Please design the closing piece at the bottom of a water drain. Two loose steel balls above it act as gravity valves: upright they must rest and let water and air pass, upside down they roll away to their seats.

Datum: the drain's end face z = 0 on its axis, in mm, z up. The spigot is 17.2 across. It holds a 7 mm ball in a chamber 8.4 across at x = -3.3, above which is a 5 mm water hole, and a 4 mm ball in a chamber 5.4 across at x = 4.9. Two holes, 2.5 across, are open at (2.6, ±5.7).

A rubber lip seal sits round the spigot, just above z = 0, and must not slip off. A removable tank's mouth, 21.6 across, passes over everything from below and needs centring. The spigot is ABS. The joint is permanent and wet. 100,000 a year.

The spigot is ABS and the joint is permanent, so the cap is moulded in ABS too and welded on ultrasonically. An energy director 0.4 mm high runs round at 8.1 mm radius, on the land outside both chambers. Two pegs, 2.3 mm across, locate the cap first.

The disc is 1.5 mm thick and 21 mm across. It stands out past the spigot, so it keeps the seal on and centres the tank's mouth with 0.3 mm of play. Its lower edge is chamfered by 0.6 mm to lead the mouth on.

Under each ball are two windows with a 1.4 mm rib between them. The ball lies on the rib and cannot plug a window. The water windows open about 2 x 4.9 x 3.1 = 30 mm², more than the 20 mm² of the hole above, so the cap does not hold the water back.

The part in CadQuery (millimetres):

```python
"""Valve cap."""

import cadquery as cq

DRAFT = 0.6
RIDGE = [(-0.2, -0.39), (0.4, 0), (-0.2, 0.39)]  # the weld's energy director, 0.4 high at 66 degrees: height, half width
MOUTH_R = 10.8
DRAIN_R = 8.6
VALVE_T = 1.5
BALLS = (7, -3.3), (4, 4.9)  # water and return air: diameter, x from the drain's axis
VALVE_PEGS = (2.6, -5.7), (2.6, 5.7)


def ridge(radius):
    """An energy director along a circle on a weld face."""
    points = [(radius + across, high) for high, across in RIDGE]
    return cq.Workplane("XZ").polyline(points).close().revolve(360, (0, 0), (0, 1))


# its rim holds the drain's seal and centres the tank's mouth
cap = cq.Workplane("XY").circle(MOUTH_R - 0.3).extrude(-VALVE_T)
cap = cap.faces("<Z").edges().chamfer(0.6)

for d, x in BALLS:
    ports = (
        cq.Workplane("XY")
        .pushPoints([(x, s * (d / 4 + 0.5)) for s in (-1, 1)])
        .rect(0.7 * d, d / 2 - 0.4)
        .extrude(-VALVE_T)
        .edges("|Z")
        .fillet(0.5)
    )
    cap = cap.cut(ports)  # the ball lies on the rib between

pegs = cq.Workplane("XY").pushPoints(VALVE_PEGS).circle(1.15).extrude(3, taper=DRAFT)
cap = cap.union(pegs)  # locate it for welding
cap = cap.union(ridge(DRAIN_R - 0.5))

result = cap
```
